Bolts hold each hull section of a small aircraft to its frame. This fitting, behind each bolt, has to lead the bolt's pull into the hull's thin skin.

- The bolt is an M8, square to a flat wall of 1.21 mm sheet. It screws into a blind rivet nut that needs an 11 mm hole and grips 3 to 5.5 mm in all.
- The bolt's axis is 15 mm from the inner face of the skin, measured at the wall.
- The skin is 0.76 mm aluminium. Going away from the wall, it closes in towards the bolt's axis by 2.7°.
- Pull: 1,100 N, when a 100 kg person stands 1.5 m out on the section and the bolts alone hold it.
- Only the skin's inside is available, and its outside must stay smooth.
- 480 pieces a year, in a damp space.

The pull has to turn a corner, so I start from stock 6061-T6 angle, 31.75 × 31.75 × 3.2 mm, sawn 44 mm long. One leg lies on the wall and the other is bonded to the skin, which leaves the outside smooth.

The rivet nut clamps 3.2 + 1.21 = 4.4 mm, inside its grip range. Its 11 mm hole is 14.9 mm from the heel, which leaves 0.1 mm for the glue.

Stock angle is square, but the skin slopes by 2.7°. The bonded leg is therefore milled to that slope and thins from 3.2 mm at the heel to 1.7 mm at the toe. The glue line stays even instead of opening by 1.5 mm.

The bonded face is about 31.75 × 44 mm, so 1,100 N makes 0.8 MPa of shear, a low figure for epoxy.

Shear is not the whole load. The pull acts 14.9 mm off the bonded face, which makes 16 N·m and tries to lift the toe from the skin. If the glue had to take all of it, the angle would bend at its corner with 1,100 N × 13.3 mm on a section of 44 × 3.2 mm. That is about 195 MPa, under the 240 MPa at which 6061-T6 yields. The toe would pull on the glue with 2.2 MPa, and with more at its very edge, because the thin skin bends. This sum does not settle the peel, so a bonded sample, bolted up as on the frame, has to hold 2,200 N before the batch is made. At that load the same sum gives 390 MPa in the angle, past its yield, so the sample has to show that the angle holds as well as the glue.

Tumbling takes off the burrs. Damp creeps under epoxy on bare aluminium, so the bonded faces of fitting and skin are then degreased, abraded and coated with a bonding primer.

The part in CadQuery (millimetres):

```python
"""Root fitting. Leads a root bolt's pull into the skin: the rivet nut clamps one leg to the root wall, and the other is bonded to the skin. The origin is on its heel."""

import math
import cadquery as cq

SKIN = 0.76
WALL = 1.21
BOND = 0.1  # glue line
HULL_R, HULL_H = 2400, 366
SECTOR = 60
POST_AT = 750
POST_WIDE = 101.6
RAIL = 38.1
COS, SIN = math.cos(math.radians(SECTOR / 2)), math.sin(math.radians(SECTOR / 2))
RAIL_AT = POST_AT * COS + POST_WIDE / 2 * SIN
RAIL_OUT = RAIL_AT + RAIL / 2
ROOT_BOLT_Y, ROOT_BOLT_Z = 275, 332
RIVET_NUT = {6: (9, 13, 14, 6.5, 7.2), 8: (11, 16, 16.5, 8, 9)}  # hole, head, length under the head, thread, bore of the neck
RIVET_HEAD = 1.5
ROOT_X = RAIL_OUT + RIVET_HEAD
FITTING_LEG, FITTING_T, FITTING_W = 31.75, 3.2, 44  # stock angle behind each root bolt
FITTING_SLOPE = 2.7


def on_belly(radius):
    """A place on the underside of a wedge's centre line, with z pointing out of the hull."""
    z = -HULL_H * math.sqrt(1 - (radius / HULL_R) ** 2)
    return cq.Location((radius, 0, z), (0, 1, 0), math.degrees(math.atan2(radius / HULL_R**2, z / HULL_H**2)))


FITTING_HOLE = -on_belly(math.hypot(ROOT_X + WALL, ROOT_BOLT_Y)).toTuple()[0][2] - SKIN - BOND - ROOT_BOLT_Z  # from its heel

fitting = (
    cq.Workplane("XZ")
    .polyline(
        [
            (0, 0),
            (FITTING_LEG, FITTING_LEG * math.tan(math.radians(FITTING_SLOPE))),
            (FITTING_LEG, FITTING_T),
            (FITTING_T, FITTING_T),
            (FITTING_T, FITTING_LEG),
            (0, FITTING_LEG),
        ]
    )
    .close()
    .extrude(FITTING_W / 2, both=True)
)
hole = cq.Workplane("YZ", origin=(0, 0, FITTING_HOLE)).circle(RIVET_NUT[8][0] / 2).extrude(FITTING_LEG, both=True)

result = fitting.cut(hole)
```
